Please design the worm that turns the base of a hand-cranked toy arm. It meets an acetal wheel of 24 teeth, module 1, 6 mm wide, at a centre distance of 17 mm. All the backlash is already in the wheel. The arm must not drive the worm backwards.

Take the wheel's axis as zero along the shaft. Two bearings with bores of 7.25 mm stand at −17 and +17, and their inner faces are at −14.6 and +14.6. Each is closed by a screwed cap after the shaft is laid in. They also take the end thrust, which is 25 N either way when someone nudges the arm. The drive comes from the minus side through a flat steel bar, 4 × 1.5 mm, whose end lies at −9.4. A child pushes the bar in by hand and it should then stay. It runs slowly, dry, indoors. 50,000 a year.

A centre distance of 17 mm less the wheel's 12 mm pitch radius leaves a worm of 10 mm pitch diameter. One start gives a lead of 1 in 10, which locks by friction. I mould it in PA6, since nylon runs well on an acetal wheel and the thread then costs no machining.

The thread is 12 mm outside and 16 mm long, with bevelled ends. Beyond it are 7 mm journals, and a 12 mm collar on each side ends at 14.5, so the worm floats 0.2 mm in all between the bearings.

The bar's socket is 10.1 mm deep. Small ribs grip it in full over the last 2.9 mm. From there the socket widens toward the mouth: the ribs' bite fades out 7.7 mm from the floor, and the first 2.4 mm are free, so that a child can start it easily. From the other end a 3.6 mm bore cores out the middle. It has narrowed to 3 mm where it meets the socket, so the 4 mm bar still butts on a shoulder.

The part in FreeCAD (millimetres):

```python
"""Worm. One start, right-handed, along z."""

import math
import FreeCAD as App
import Part
from FreeCAD import Vector

FINE = 0.6                                  # draft of ribs, bosses and bores
TIGHT, KNURL_FOOT = 0.2, 0.6                # press seats are knurled: the interference over their ribs, and the width of a rib
LAND = 2.9                                  # the straight part of a press seat
SPINE_Y = 17
MODULE = 1
WHEEL_TEETH = 24
JOURNAL = 7
BAR = (4, 1.5)
BAR_X = (-171.4, -9.4)
WORM_D, WORM_HALF, WORM_SHOULDER, WORM_BORE = 2 * SPINE_Y - WHEEL_TEETH * MODULE, 8, 14.5, 3.6
WORM_END = 19.5


def corners(points, z, inset=0):
    """A closed wire at height z through counterclockwise corners (x, y), drawn for a given inset."""
    points = [Vector(x, y, z) for x, y in points]
    wire = []
    for before, here, after in zip(points[-1:] + points[:-1], points, points[1:] + points[:1]):
        a, b = (here - before).normalize(), (after - here).normalize()
        wire.append(here + Vector(-a.y - b.y, a.x + b.x, 0) * (inset / (1 + a.dot(b))))
    return Part.makePolygon(wire + wire[:1])


def knurled_slot(wide, high):
    """The corners of the press seat for a flat bar of that section: sharp ribs, with flats between them that clear the bar."""
    a, b, foot = (wide + TIGHT) / 2, (high + TIGHT) / 2, KNURL_FOOT / 2
    ribs = [point for x in (-wide / 3, wide / 3) for point in ((x - foot, -b), (x, TIGHT - b), (x + foot, -b))]
    half = [(-a, -b), *ribs, (a, -b), (a, -foot), (a - TIGHT, 0), (a, foot)]
    return half + [(-x, -y) for x, y in half]


def socket(shape, points, mouth, floor):
    """Cuts a press seat of that section: it grips on a straight land at its floor, and opens toward its mouth."""
    land = floor + math.copysign(LAND, mouth - floor)
    opening = math.tan(math.radians(1)) * abs(mouth - land)
    seat = Part.Face(corners(points, land)).extrude(Vector(0, 0, floor - land))
    entry = Part.makeLoft([corners(points, land), corners(points, mouth, -opening)], True, True)
    return shape.cut(seat).cut(entry)


def turned(profile):
    """Revolves corners (radius, z) about the z axis."""
    points = [Vector(r, 0, z) for r, z in profile]
    face = Part.Face(Part.makePolygon(points + points[:1]))
    face = face.rotated(Vector(0, 0, 0), Vector(0, 0, 1), 45)
    return face.revolve(Vector(0, 0, 0), Vector(0, 0, 1), 360)


lead, flank = math.pi * MODULE, math.tan(math.radians(20))
root, tip, end = WORM_D / 2 - 1.25 * MODULE, WORM_D / 2 + MODULE, WORM_END
gap = lambda r: lead / 4 + (r - WORM_D / 2) * flank                   # the pair's backlash is all in the wheel's teeth
groove = Part.makePolygon([Vector(root, 0, -gap(root)), Vector(tip + 0.3, 0, -gap(tip + 0.3)),
                           Vector(tip + 0.3, 0, gap(tip + 0.3)), Vector(root, 0, gap(root)),
                           Vector(root, 0, -gap(root))])
turn = Part.Wire(Part.makeHelix(lead, lead, WORM_D / 2)).makePipeShell([groove], True, True)
if turn.Volume < 0:
    turn.reverse()
half = [(tip, WORM_HALF - 1.2), (root - 0.2, WORM_HALF),
        (JOURNAL / 2, WORM_HALF), (JOURNAL / 2, WORM_SHOULDER - 1.5), (tip, WORM_SHOULDER - 1.5), (tip, WORM_SHOULDER), (JOURNAL / 2, WORM_SHOULDER),
        (JOURNAL / 2, end), (0, end)]

worm = turned([(r, -z) for r, z in reversed(half)] + half)
for k in range(-3, 3):
    worm = worm.cut(turn.translated(Vector(0, 0, (k + 0.25) * lead)))
worm = max(worm.Solids, key=lambda s: s.Volume)
worm = socket(worm, knurled_slot(*BAR), -end, BAR_X[1])
depth = end - BAR_X[1]
worm = worm.cut(Part.makeCone(WORM_BORE / 2 - depth * math.tan(math.radians(FINE)), WORM_BORE / 2, depth, Vector(0, 0, BAR_X[1])))

result = worm
Part.show(result)
```
